One part at the tail of a racing drone is to carry everything that talks to the sky. Datum: midpoint of the motors on the ground, y forward, z up.

It hangs on two 5 mm posts at (±16.25, −90), between the bottom plate's upper face at z 6 and the top plate's underside at z 41. Both plates end at y −95. It should go on and off without tools when the top plate is away.

It holds:
- a GPS receiver 18 x 18 mm, up to 7 thick, looking upward, with a lead running forward;
- one antenna stem of about 4.5 mm and two of about 3.2;
- two thin receiver whips of about 2 mm, spread apart;
- a T antenna with its two ends out to the sides.

Propeller discs of 88.9 radius turn about (±117.5, −93.2), and 5 mm must stay free. Nothing may reach behind y −150 or touch the ground. Tail-first landings are common. 300 a year.

Everything here is held by stretch, so one TPU moulding does the whole job. Two sleeves, each with three flats 0.15 mm into its post, carry it. They are 35.3 mm long, and the plates squeeze them by 0.3.

The GPS tray slopes 30 degrees down to the rear. The receiver is pushed past two lips 17.5 mm apart and gripped by ribs at 17.7. A window in the front wall lets its lead out. The tray ends near y −137.

Ahead of it and higher, a 3 mm antenna deck has a 4.2 mm hole and two tubes with 3 mm bores. Two slanted stubs, bored 1.8, spread the whips. All are a little smaller than their stems. These bores point in several directions, so they are drilled in a jig after moulding, which saves slides. Eyes in the side webs pass the T antenna's ends.

Cored fins run down both flanks. They stay 2.8 mm off the ground and about 6 mm from the discs.

The model, in CadQuery:

```python
"""Tail holder. The slanted antenna bores are drilled after moulding."""

import math
import cadquery as cq

STANDOFF_D, STANDOFF_L = 5, 35
ARM_Z = 6  # the bottom plate's upper face, on which the sleeves stand
TAIL_POST = (16.25, -90)
LEAD_IN = 0.4  # at the GPS tray's mouth and the foot of the sleeve bores
FIT_PLAY = 0.3  # between faces that only pass each other
GRIP, PINCH = 0.15, 0.3  # soft fittings are drawn free: so far a side into what they grip, and so much longer than their room
SLEEVE_R = 3.9
SLEEVE_BORE = STANDOFF_D + FIT_PLAY
SLEEVE_H = STANDOFF_L + PINCH  # squeezed between bottom and top plate
SLEEVE_LANDS, SLEEVE_LEAD = 3, 2  # flats in the bore grip the standoff
TAIL_HALF, TAIL_SLOPE, TAIL_EDGE_R = 13.1, 30, 1.5
ANTENNA_DECK, ANTENNA_DECK_L, ANTENNA_DECK_T = (-101.9, 47.3), 12.5, 3  # its front edge, and its length down the slope
TRAY, TRAY_L, TRAY_H = (-116.3, 36.7), 24.3, 10.8
TAIL_BRACE = [(-97.5, 32), (-97.5, 39.5)]
TAIL_ROOM_HALF = 10.8  # under the antenna deck
GPS_W, GPS_L, GPS_DEPTH, GPS_BROW, GPS_WALL = 19.8, 18.6, 9, 0.7, 1.6
GPS_SIZE, GPS_MOUTH, GPS_LIP = 18, 17.5, 1  # an 18 x 18 receiver is pushed past the sloping lips, whose ends are mitred
GPS_RIB_PLACES, GPS_RIB_W = (8.5, 18.5), 3  # down the tray; under the lips, they grip the receiver
TRAY_WALL_YS = (-116.6, -112)
GPS_WINDOW_W, GPS_WINDOW_ZS = 10, (26.1, 34.8)
ANTENNA_HOLE_S, ANTENNA_HOLE_D = 8.1, 4.2  # the antenna bores stretch round their stems
TUBE_X, TUBE_S, TUBE_D, TUBE_BORE, TUBE_H, TUBE_FLARE = 9.1, 9.4, 5.4, 3, 4, 1
STUB_ROOT, STUB_TIP, STUB_D, STUB_BORE = (13, -103.3, 39.6), (18, -104.1, 43.1), 4, 1.8
STUB_FOOT_D, STUB_FOOT_L = 6.4, 2
WEB_XS, WEB_EDGE_R, WEB = (12, 15.2), 1, [(-91, 35), (-102, 35), (-119, 18), (-114.5, 13.5), (-91, 13.5)]
T_EYE, T_EYE_D, T_EYE_BORE = (-114.5, 21.3), 6, 3.2  # a T antenna's two whips are pushed out through the webs from between them
FIN_ROOM, FIN_ROOM_L, FIN_ROOM_W, FIN_ROOM_TOP = (18.4, -102), 13, 3.6, 12.5  # cored out from below
FIN_ROWS = [  # y, inner and outer x, lower and upper z, corner radius
    (-88, 17, 19.6, ARM_Z, 20.5, 0.8), (-91.5, 13.4, 21.6, ARM_Z, 20.5, 1.5), (-95.5, 13.4, 22.4, ARM_Z, 20.2, 1.5), (-102, 13.4, 22.7, 4.2, 17.4, 1.5),
    (-119.4, 18.2, 22.9, 2.8, 9.2, 1.3), (-121.7, 18.5, 22.7, 3.3, 7.2, 1.1), (-122.6, 19.3, 22, 4.2, 6, 0.6),
]
SIDES = (1, -1)  # right, left


def step(point, length, angle):
    return (point[0] + length * math.cos(math.radians(angle)), point[1] + length * math.sin(math.radians(angle)))


def pairs(*points):
    return [(side * x, y) for x, y in points for side in SIDES]


STUB = cq.Plane(STUB_TIP, normal=cq.Vector(STUB_TIP) - cq.Vector(STUB_ROOT))
STUB_L = math.dist(STUB_ROOT, STUB_TIP)


def about_y(half):
    """A right half, completed by its left one."""
    return [*half, *[(-x, *rest) for x, *rest in reversed(half) if x]]


def prism(corners, start, end):
    """A side view's outline, drawn out from start to end along x."""
    return cq.Workplane("YZ").workplane(offset=start).polyline(corners).close().extrude(end - start)


def sleeve_bore():
    """The room of a standoff in a sleeve: round with flat lands that grip, and a lead-in below."""
    land = STANDOFF_D / 2 - GRIP
    lands = cq.Workplane("XY").polygon(SLEEVE_LANDS, 2 * land / math.cos(math.pi / SLEEVE_LANDS)).extrude(SLEEVE_H)
    return (
        cq.Workplane("XY")
        .circle(SLEEVE_BORE / 2)
        .extrude(SLEEVE_H)
        .intersect(lands)
        .union(cq.Workplane(obj=cq.Solid.makeCone(SLEEVE_BORE / 2 + LEAD_IN, land - GRIP, SLEEVE_LEAD)))
    )


def down_slope(start, along, depth=0):
    """A point of the tail's side view, down the slope from start and below it."""
    return step(step(start, along, 180 + TAIL_SLOPE), depth, 270 + TAIL_SLOPE)


def on_slope(start):
    """The sloping plane through a point of the side view; its y runs up the slope."""
    return cq.Plane(origin=(0, *start), xDir=(1, 0, 0), normal=(0, *down_slope((0, 0), 0, -1)))


def fin_room():
    return cq.Workplane("XY").center(*FIN_ROOM).slot2D(FIN_ROOM_L, FIN_ROOM_W, 90).extrude(FIN_ROOM_TOP)


def antenna_bores():
    """All open into the room under the deck."""
    deck = on_slope(ANTENNA_DECK)
    hole = cq.Workplane(deck).center(0, -ANTENNA_HOLE_S).circle(ANTENNA_HOLE_D / 2).extrude(-(ANTENNA_DECK_T + 1))
    tubes = (
        cq.Workplane(deck)
        .workplane(offset=TUBE_H)
        .pushPoints(pairs((TUBE_X, -TUBE_S)))
        .circle(TUBE_BORE / 2)
        .extrude(-(TUBE_H + ANTENNA_DECK_T + 1))
    )
    stubs = cq.Workplane(STUB).circle(STUB_BORE / 2).extrude(-(STUB_L + STUB_D)).mirror("YZ", union=True)
    return hole.union(tubes).union(stubs)


drilled = True

wall_rear, wall_front = TRAY_WALL_YS
last = TRAY_L - GPS_WALL
deck, tray = on_slope(ANTENNA_DECK), on_slope(TRAY)


def at_wall(y, depth):
    py, pz = down_slope(TRAY, 0, depth)
    return (y, pz + (y - py) * math.tan(math.radians(TAIL_SLOPE)))


# Antenna deck and GPS tray
outline = [ANTENNA_DECK, down_slope(ANTENNA_DECK, ANTENNA_DECK_L), TRAY, down_slope(TRAY, TRAY_L), down_slope(TRAY, TRAY_L, TRAY_H), *TAIL_BRACE]
roof = [down_slope(ANTENNA_DECK, along, ANTENNA_DECK_T) for along in (-ANTENNA_DECK_L, ANTENNA_DECK_L)]
room = [*roof, (wall_front, TRAY[1]), (wall_front, ARM_Z), (roof[0][0], ARM_Z)]
pocket = [at_wall(wall_rear, GPS_LIP), down_slope(TRAY, last, GPS_LIP), down_slope(TRAY, last, GPS_DEPTH), down_slope(TRAY, last - GPS_L, GPS_DEPTH)]
first, mitre = math.dist(TRAY, at_wall(wall_rear - GPS_BROW, 0)), (GPS_W - GPS_MOUTH) / 2


def mouth_outline(half):
    return about_y([(GPS_W / 2, -first), (half, -first - mitre), (half, mitre - last), (GPS_W / 2, -last)])


mouth = (
    cq.Workplane(tray)
    .polyline(mouth_outline(GPS_MOUTH / 2 + LEAD_IN))
    .close()
    .workplane(offset=-GPS_LIP)
    .polyline(mouth_outline(GPS_MOUTH / 2))
    .close()
    .loft()
)
ribs = (
    cq.Workplane(tray)
    .workplane(offset=-GPS_DEPTH)
    .pushPoints(pairs(*[(GPS_W / 2, -along) for along in GPS_RIB_PLACES]))
    .ellipse((GPS_W - GPS_SIZE) / 2 + GRIP, GPS_RIB_W / 2)
    .extrude(GPS_DEPTH - GPS_LIP)
)
window = cq.Workplane("XY", origin=(0, (wall_rear + wall_front) / 2, GPS_WINDOW_ZS[0])).box(
    GPS_WINDOW_W, wall_front - wall_rear, GPS_WINDOW_ZS[1] - GPS_WINDOW_ZS[0], centered=(True, True, False)
)
tail = (
    prism(outline, -TAIL_HALF, TAIL_HALF)
    .edges()
    .fillet(TAIL_EDGE_R)
    .cut(prism(room, -TAIL_ROOM_HALF, TAIL_ROOM_HALF))
    .cut(prism(pocket, -GPS_W / 2, GPS_W / 2))
    .cut(mouth)
    .union(ribs)
    .cut(window)
)

# Right side: web, eye, fin, sleeve, antenna tube and whisker stub
web = prism(WEB, *WEB_XS).faces(">X").edges().fillet(WEB_EDGE_R)
eye = cq.Workplane("YZ", origin=(WEB_XS[0], *T_EYE)).circle(T_EYE_D / 2).extrude(WEB_XS[1] - WEB_XS[0])
fin_sections = [
    cq.Sketch()
    .rect(x1 - x0, z1 - z0)
    .vertices()
    .fillet(radius)
    .moved(cq.Location(((x0 + x1) / 2, (z0 + z1) / 2, -y)))
    for y, x0, x1, z0, z1, radius in FIN_ROWS
]
fin = cq.Workplane("XZ").placeSketch(*fin_sections).loft(ruled=True)
sleeve = cq.Workplane("XY", origin=(*TAIL_POST, ARM_Z)).circle(SLEEVE_R).extrude(SLEEVE_H)
tube = cq.Workplane(deck).center(TUBE_X, -TUBE_S).circle(TUBE_D / 2).extrude(TUBE_H)
flare = cq.Solid.makeCone(
    TUBE_D / 2 + TUBE_FLARE, TUBE_D / 2, 3 * TUBE_FLARE, deck.toWorldCoords((TUBE_X, -TUBE_S, -1.5 * TUBE_FLARE)), deck.zDir
)
stub = cq.Workplane(STUB).circle(STUB_D / 2).extrude(-STUB_L)
foot_cone = cq.Solid.makeCone(
    STUB_FOOT_D - STUB_D / 2, STUB_D / 2, 2 * STUB_FOOT_L, STUB.toWorldCoords((0, 0, -STUB_L - STUB_FOOT_L)), STUB.zDir
)
outside = cq.Workplane("YZ", origin=(WEB_XS[0], *STUB_ROOT[1:])).rect(20, 20).extrude(20)
foot = cq.Workplane(obj=foot_cone).intersect(outside)
side = (
    web.union(eye)
    .union(fin)
    .union(sleeve)
    .union(tube)
    .union(cq.Workplane(obj=flare))
    .union(stub)
    .union(foot)
    .mirror("YZ", union=True)
)

# Bores
bores = sleeve_bore().translate((*TAIL_POST, ARM_Z)).union(fin_room()).mirror("YZ", union=True)
if drilled:
    bores = bores.union(antenna_bores())
eye_bore = cq.Workplane("YZ").center(*T_EYE).circle(T_EYE_BORE / 2).extrude(WEB_XS[1], both=True)

result = tail.union(side).cut(bores).cut(eye_bore)
```
